A 175 mm anodised tube is held in steel clamp halves of 90.1 mm inner radius and 30 mm width, and this liner fills the gap so that the tube is gripped and no steel touches it. Two liners lie side by side in each half; the upper halves' arcs begin 13.3 degrees from the level on each side and the lower ones' 3 degrees. The grip may load each end of a half with about 310 N, must last in chlorinated pool water, and needs 240 liners a year.

The gap is 90.1 − 87.5 = 2.6 mm. EPDM sheet of 3 mm fills it with 0.4 mm of squeeze, 13%, and stands pool water. I choose a soft grade, 40 Shore A.

Width sets the force. Two strips of 5 mm make 10 mm of rubber in a half; lining the full 30 would take at least three times the force for the same squeeze, over 900 N an end. At 310 N a strip, the pressure is 310 ÷ (5 × 170) = 0.36 MPa.

The strip covers 153 degrees, the arc of the shorter upper half, so one length of about 240 mm serves both halves. It is a straight strip cut from sheet, bent round by hand and glued into the clamp.

The model, in build123d:

```python
"""Band liner."""

from math import asin, atan, cos, degrees, hypot, sin
from build123d import *

SHEET_T = 10
HULL_D = 175
BAND_T = 1.9
BAND_BEND_R = 2
BAND_FLAT = 8
CLAMP_X = 105
SPACER_T = 3.04  # the upper ears stop on spacers, which set the liners' squeeze; the screws then take 2 N m
LINER_T = 3
LINER_SQUEEZE = 0.4
LINER_W = 5
BAND_R = HULL_D / 2 + LINER_T - LINER_SQUEEZE
BAND_REACH = BAND_R + BAND_T + BAND_BEND_R
EAR_TOP = SHEET_T / 2 + BAND_T
UPPER_EARS = (EAR_TOP + SPACER_T, (CLAMP_X,))
Y = Vector(0, 1, 0)


def band_end(ear_z):
    """The angle over the level at which a band's arc ends, and the x at which its ear begins."""
    angle = asin((ear_z + BAND_T + BAND_BEND_R) / hypot(BAND_REACH, BAND_FLAT)) + atan(BAND_FLAT / BAND_REACH)
    return degrees(angle), BAND_REACH * cos(angle) + BAND_FLAT * sin(angle)


angle, _ = band_end(UPPER_EARS[0])
with BuildPart() as liner:
    with BuildSketch(Plane.XY.rotated((0, -angle, 0))):
        with Locations((BAND_R - LINER_T / 2, 0)):
            Rectangle(LINER_T, LINER_W)
    revolve(axis=Axis((0, 0, 0), -Y), revolution_arc=180 - 2 * angle)

result = liner.part
```
